Please design the piece that joins a spreader's handle to its frame. The handle must unbolt for packing; the frame side is welded.

The handle's stem is a 25 mm round tube. Take its axis as datum, with zero at its foot. Two M6 bolts cross it at 20 and 140 mm up, parallel to the frame's cross tube. That tube is 22 mm in diameter and lies square to the stem, its axis 12.5 mm below the foot and 26.6 mm in front of the stem's axis.

A user leaning on the grips puts up to 83 Nm on the joint about the cross tube. All surfaces get about 0.08 mm of powder coat before the stem goes in. The machine works outdoors among salt and fertiliser. We build 20,000 a year.

The 83 Nm becomes a pair of forces at the bolts, 83 / 0.12 = 690 N each. A channel takes them in two cheeks, so each bolt is held on both sides of the stem.

I fold it from 4 mm S235. The web lies behind the stem, from its foot to 14 mm above the upper bolt, and the cheeks reach forward to the cross tube. There each has a saddle of 11 mm radius, just short of a half circle, so the bracket can be laid on the tube from one side and welded. The cheeks stand 33.6 mm apart over their outsides.

Inside, the channel is 25.6 mm wide. Four coated surfaces take up 0.32 mm of the 0.6 mm clearance, and the stem still slides in.

At 20,000 a year a progressive die pays: it pierces, trims, folds and parts the piece. The inner bend radius is 4 mm, one sheet thickness.

The part in OpenSCAD (millimetres):

```openscad
// Stem bracket.

$fn = 96;

// A point in the side view: r from the axle, at an angle from the rear toward the top.
function polar(r, angle, x = 0) = [x, r * cos(angle), r * sin(angle)];

M6_HOLE = 6.6;
TUBE = 25;
BAR = 22;
BED_Z = 314;
SIDE_R = 70;
LEG_ANGLE = 50;
KNEE = polar(BED_Z / sin(LEG_ANGLE), LEG_ANGLE);
UPPER_ANGLE = 8;
UPPER = KNEE - [0, SIDE_R / tan(LEG_ANGLE / 2), SIDE_R] + polar(SIDE_R, UPPER_ANGLE);
TEE = [0, 603, 787];
STEM_ANGLE = 54;
STEM_L = 666;
STEM_BOLTS = [526, 646];
BRACKET_T = 4;
BRACKET_R = 4;
BRACKET_W = TUBE + 0.6;  // room for the powder coat
BRACKET_WEB = [-STEM_L, 14 - STEM_BOLTS[0]];
SADDLE = [(UPPER - TEE) * polar(1, STEM_ANGLE), (UPPER - TEE) * polar(1, STEM_ANGLE + 90)];  // the upper cross tube, along (x) and above (y) the stem

function unit(v) = v / norm(v);

// The points of a corner (x, y) or (x, y, radius) between its neighbours.
function corner_points(before, corner, after) =
    let (p = [corner.x, corner.y])
    len(corner) < 3 ? [p] :
    let (
        r = corner[2],
        u = unit([before.x, before.y] - p),
        v = unit([after.x, after.y] - p),
        half = acos(u * v) / 2,
        centre = p + unit(u + v) * r / sin(half),
        start = p + u * r / tan(half) - centre,
        from = atan2(start.y, start.x),
        turn = sign(cross(v, u)) * (180 - 2 * half),
        steps = ceil($fn * abs(turn) / 360)
    )
    [for (i = [0 : steps]) centre + r * [cos(from + turn * i / steps), sin(from + turn * i / steps)]];

// A face from corners (x, y) or (x, y, radius).
module outline(corners) {
    n = len(corners);
    polygon([
        for (i = [0 : n - 1])
            each corner_points(corners[(i + n - 1) % n], corners[i], corners[(i + 1) % n])
    ]);
}

// The stem bracket's side: X up the stem from the handlebar, Y toward the cross tube.
module bracket_cheek() {
    low = BRACKET_WEB[0];
    high = BRACKET_WEB[1];
    x = SADDLE.x;
    y = SADDLE.y;
    difference() {
        outline([
            [low, -40], [high, -40], [high, 12, 8], [x + 20, y - 2, 8],
            [x - 18, y - 2, 2], [x - 18, y - 13, 6], [low, -6, 3]
        ]);
        translate([x, y]) circle(d = BAR);
        for (down = STEM_BOLTS)
            translate([-down, 0]) circle(d = M6_HOLE);
    }
}

// The section of a bar along the stem with rounded long edges.
module rounded_bar(width, height, radius) {
    offset(r = radius)
        square([width - 2 * radius, height - 2 * radius], center = true);
}

module cheek() {
    translate([0, 0, -TUBE])
        linear_extrude(2 * TUBE)
            bracket_cheek();
}

module bracket() {
    intersection() {
        translate([-2 * STEM_L, 50 - TUBE / 2, 0])
            rotate([90, 0, 90])
                linear_extrude(2 * STEM_L)
                    difference() {
                        rounded_bar(100 + 2 * BRACKET_T, BRACKET_W + 2 * BRACKET_T, BRACKET_R + BRACKET_T);
                        rounded_bar(100, BRACKET_W, BRACKET_R);
                    }
        cheek();
    }
}

bracket();
```
